This shaft carries the rotor of a servo motor at up to 8,000 rpm and drives a hub. Stations are behind the mounting face. The hub needs 19 j6 from -41 to -3, then a slightly thinner extension to -76 with a flat 7.5 mm from the axis, starting at -44.5, and an M8 centre thread. A 6204 bearing (bore 20 mm) sits from 26 to 40 and is held both ways. Two balance rings and a magnet sleeve, bore 22 mm, are shrunk on from the rear and fill 64 to 140. A 6202 bearing (bore 15 mm) sits from 162 to 173. Behind it come a spacer and a resolver rotor, bore 12 mm, up to 194.3, clamped by an M10 × 1 nut 11.4 mm high. Loads are 370 N radial at -21, 70 N axial and 9 N m. The whole rotor weighs 1.4 kg and is balanced to G2.5. Yearly need: 400.

Every seat has to run true to the others, so the shaft is turned from C45 bar and ground between centres. Grinding reliefs end the main seats.

A 26 mm collar from 40 to 64 stops the front bearing on one side and the rotor parts on the other. Behind it the diameters fall from 22 to 20, 15, 12 and 10 mm, so everything behind the collar slides on from the rear. A snap ring holds the front bearing from ahead.

The most loaded section is the 19.5 mm grinding relief between that bearing's seat and the collar: 370 × 54 × 129.5 / 134.5 / 728 = 26 MPa in bending, with 6.2 MPa in torsion. Plain C45 is enough.

The drive flat leaves 29 g mm of unbalance, while G2.5 allows about 4. A flat on the collar's opposite side removes 62 g mm, and one in line with the drive flat, at 145 to 159, removes 33. Force and couple then nearly cancel.

CAD program (FreeCAD, mm):

```python
"""Shaft."""

from math import radians, sqrt, tan
import FreeCAD as App
import Part
from FreeCAD import Vector

LEAD_IN = 0.5
PRESS = 0.035
TAP_DRILL = {3: 2.5, 4: 3.3, 5: 4.2, 8: 6.8}
DRILL_ANGLE = 140
HOUSING_AT = 42
FRONT_BEARING = (20, 47, 14, 28.6)  # 6204-2Z/C3: bore, outside, width, inner ring
FRONT_BEARING_AT = 26
HOUSING_L = 121
REAR_AT = HOUSING_AT + HOUSING_L
REAR_BEARING = (15, 35, 11, 21.4)  # 6202-2Z/C3
REAR_BEARING_Z = -1
WAVE_GAP = 2
WEB_T = 3
RESOLVER_BORE = 12
RESOLVER_L = 16
WEB_Z = REAR_BEARING_Z + REAR_BEARING[2] + WAVE_GAP
RESOLVER_Z = WEB_Z + WEB_T
STACK_AT = 72
SHAFT_TIP, NOSE_D, NOSE_L = -76, 14.5, 3
EXTENSION_D = 18.9  # eased, so that a hub slides up to its seat
END_D, END_AT, END_L = 19, -1, 40  # IEC 60072 shaft end 19 j6 x 40
FLAT_AT = -44.5
FLAT_H = 7.5
CENTRE_THREAD, CENTRE_MOUTH, CENTRE_BORE = 8, 12.2, 8.4  # DIN 332-D M8
CENTRE_BORE_DEPTH, CENTRE_THREAD_DEPTH, CENTRE_DRILL_DEPTH = 6, 19, 25  # DIN 332-D M8
COLLAR_D, CORE_SEAT_D, REAR_NECK_D = 26, 22, 20
K5 = 0.005  # bearing seats over their nominal size
RELIEF_W, RELIEF_DEPTH = 2, 0.25
RING_GROOVE_D = 19
RING_GROOVE_W = 1.3
FRONT_COUNTER_FLAT = (-9.5, 44, 17)  # on the collar, opposite the drive flat: distance from the axis, station, length
REAR_COUNTER_FLAT = (6.4, 145, 14)  # on the rear neck, in line with it
TAIL_THREAD = 10
TAIL_L = 15.5
TAIL_RELIEF_D = 8.4
TAIL_CENTRE_D = 4
CORE_L = 60
BALANCE_T = 8
FRONT_BEARING_END = FRONT_BEARING_AT + FRONT_BEARING[2]
RING_GROOVE_AT = FRONT_BEARING_AT - RING_GROOVE_W
CORE_SEAT_AT = STACK_AT - BALANCE_T
CORE_SEAT_END = STACK_AT + CORE_L + BALANCE_T + LEAD_IN
REAR_BEARING_AT = REAR_AT + REAR_BEARING_Z
RESOLVER_AT = REAR_AT + RESOLVER_Z
TAIL_AT = RESOLVER_AT + RESOLVER_L - RELIEF_W
SHAFT_END = TAIL_AT + TAIL_L


def C(size):
    """Marks a corner as chamfered."""
    return ("chamfer", size)


def R(size):
    """Marks a square corner as rounded."""
    return ("radius", size)


def section(corners):
    """Half section of a turned piece through corners (diameter, z), each with its chamfer or radius if it has one.

    The last corner is always sharp.
    """
    points = [Vector(c[0] / 2, 0, c[1]) for c in corners]
    edges = []
    end = points[-1]
    for i, corner in enumerate(corners):
        point = points[i]
        if len(corner) == 2:
            edges.append(Part.LineSegment(end, point).toShape())
            end = point
            continue
        kind, size = corner[2]
        back = (points[i - 1] - point).normalize()
        ahead = (points[(i + 1) % len(points)] - point).normalize()
        first, last = point + back * size, point + ahead * size
        edges.append(Part.LineSegment(end, first).toShape())
        if kind == "chamfer":
            edges.append(Part.LineSegment(first, last).toShape())
        else:
            middle = point + (back + ahead) * (size * (1 - sqrt(0.5)))
            edges.append(Part.Arc(first, middle, last).toShape())
        end = last
    return Part.Face(Part.Wire(edges))


def groove(d, bottom, z, width):
    """Section of a groove in a shaft of diameter d, from z rearward."""
    mouth = d + 1
    return section([(bottom, z), (mouth, z), (mouth, z + width), (bottom, z + width)])


def turned(face):
    """Solid turned about the shaft axis from its half section."""
    return face.revolve(Vector(0, 0, 0), Vector(0, 0, 1), 360)


def point_of(d):
    return d / 2 / tan(radians(DRILL_ANGLE / 2))


FRONT_JOURNAL_D, REAR_JOURNAL_D, PRESS_SEAT_D = FRONT_BEARING[0] + K5, REAR_BEARING[0] + K5, CORE_SEAT_D + PRESS
RESOLVER_SEAT_D = RESOLVER_BORE - 0.02
SHAFT_FRONT = [
    (NOSE_D, SHAFT_TIP), (EXTENSION_D, SHAFT_TIP + NOSE_L), (EXTENSION_D, END_AT - END_L - 0.5), (END_D, END_AT - END_L),
    (END_D, END_AT - 0.2), (FRONT_JOURNAL_D, END_AT + 0.3), (FRONT_JOURNAL_D, FRONT_BEARING_END), (COLLAR_D, FRONT_BEARING_END, C(0.3))]
SHAFT_REAR = [
    (TAIL_THREAD, SHAFT_END, C(0.8)), (TAIL_THREAD, TAIL_AT), (RESOLVER_SEAT_D, TAIL_AT, C(0.3)), (RESOLVER_SEAT_D, RESOLVER_AT - 0.5, R(0.4)),
    (REAR_JOURNAL_D, RESOLVER_AT - 0.5, C(LEAD_IN)), (REAR_JOURNAL_D, REAR_BEARING_AT), (REAR_NECK_D, REAR_BEARING_AT, C(0.3)),
    (REAR_NECK_D, CORE_SEAT_END + 2), (PRESS_SEAT_D, CORE_SEAT_END), (PRESS_SEAT_D, CORE_SEAT_AT), (COLLAR_D, CORE_SEAT_AT, C(0.3))]
FRONT_GROOVES = [  # diameter, bottom, station, width
    (END_D, END_D - 2 * RELIEF_DEPTH, END_AT - RELIEF_W, RELIEF_W),
    (FRONT_BEARING[0], RING_GROOVE_D, RING_GROOVE_AT, RING_GROOVE_W),
    (FRONT_BEARING[0], FRONT_BEARING[0] - 2 * RELIEF_DEPTH, FRONT_BEARING_END - RELIEF_W, RELIEF_W)]
REAR_GROOVES = [
    (TAIL_THREAD, TAIL_RELIEF_D, TAIL_AT, RELIEF_W),
    (REAR_BEARING[0], REAR_BEARING[0] - 2 * RELIEF_DEPTH, REAR_BEARING_AT, RELIEF_W),
    (CORE_SEAT_D, CORE_SEAT_D - 2 * RELIEF_DEPTH, CORE_SEAT_AT, RELIEF_W)]
CENTRE_HOLE = [
    (CENTRE_MOUTH, 0), (CENTRE_BORE, (CENTRE_MOUTH - CENTRE_BORE) / 2 / tan(radians(30))), (CENTRE_BORE, CENTRE_BORE_DEPTH),
    (CENTRE_THREAD, CENTRE_BORE_DEPTH), (CENTRE_THREAD, CENTRE_THREAD_DEPTH), (TAP_DRILL[CENTRE_THREAD], CENTRE_THREAD_DEPTH),
    (TAP_DRILL[CENTRE_THREAD], CENTRE_DRILL_DEPTH), (0, CENTRE_DRILL_DEPTH + point_of(TAP_DRILL[CENTRE_THREAD]))]
TAIL_CENTRE_DEPTH = TAIL_CENTRE_D / 2 / tan(radians(30))

centre_hole = [(d, SHAFT_TIP + depth) for d, depth in reversed(CENTRE_HOLE)]
shaft = turned(section(centre_hole + SHAFT_FRONT + SHAFT_REAR[::-1] + [(TAIL_CENTRE_D, SHAFT_END), (0, SHAFT_END - TAIL_CENTRE_DEPTH)]))
for sizes in FRONT_GROOVES + REAR_GROOVES:
    shaft = shaft.cut(turned(groove(*sizes)))
shaft = shaft.cut(Part.makeBox(END_D, END_D, END_L, Vector(FLAT_H, -END_D / 2, FLAT_AT - END_L)))
for height, station, length in (FRONT_COUNTER_FLAT, REAR_COUNTER_FLAT):
    x = height if height > 0 else height - COLLAR_D
    shaft = shaft.cut(Part.makeBox(COLLAR_D, COLLAR_D, length, Vector(x, -COLLAR_D / 2, station)))

result = shaft
Part.show(result)
```
